Please design the part that carries the rocker pivot through the side beam of a small tracked carrier. The beam is a channel with 5 mm walls whose outer faces are 138 apart, and the pivot's axis crosses both walls at right angles. Take that axis, midway between the walls, as datum.

A 20 mm pin turns in two bought flanged bushes, 23 outside and 21.5 long, with flanges 30 across and 1.5 thick. One goes in from each side. The rocker's plates run outside them with their inner faces 142 apart, and need a little side play. A roller of 148 diameter turns 59 behind and 78 above the axis; stay clear of it.

Both rocker wheels at their worst put 5 kN on the pin, and it swings 10 degrees each way. Expect mud. The beam is a welded structure. We need 600 a year.

The bushes need two bores in line, held directly by the beam's walls. One tube through both walls gives that; two separate bosses would have to be lined up in the welding jig.

It is S235, which welds readily to the beam, 32 outside and turned to a length of 138. Its ends lie flush with the walls, so each bush sits right at a wall and passes its 2.5 kN straight into it. That is 2,500 / (20 x 21.5) = 6 MPa on the bush.

The bushes' flanges rest on the end faces and make 141 over both, leaving 1 mm of side play between the rocker plates. The roller's surface passes 98 - 74 = 24 from the axis, so a radius of 16 leaves 8.

The 23 mm bore runs straight through and is reamed after welding, because the weld's shrinkage would spoil a finished bore. A 1 mm chamfer at each end leads the bushes in.

The part in FreeCAD (millimetres):

```python
"""Pivot tube."""

import FreeCAD as App
import Part
from FreeCAD import Vector

LEAD_IN = 0.5
BEAM_W = 138
PIVOT_TUBE_D = 32
BUSH_D = 23


def half_section(points):
    """A section to revolve about z, from (radius, z) corners."""
    corners = [Vector(x, 0, z) for x, z in points]
    return Part.Face(Part.makePolygon([*corners, corners[0]]))


def mirrored(points):
    """Corners above z = 0, followed by their mirror images."""
    return [*points, *[(r, -z) for r, z in reversed(points)]]


r, bore, end = PIVOT_TUBE_D / 2, BUSH_D / 2, BEAM_W / 2
section = half_section(mirrored([(bore, end - 1), (bore + 1, end), (r - LEAD_IN, end), (r, end - LEAD_IN)]))
tube = section.revolve(Vector(0, 0, 0), Vector(0, 0, 1), 360)

result = tube
Part.show(result)
```
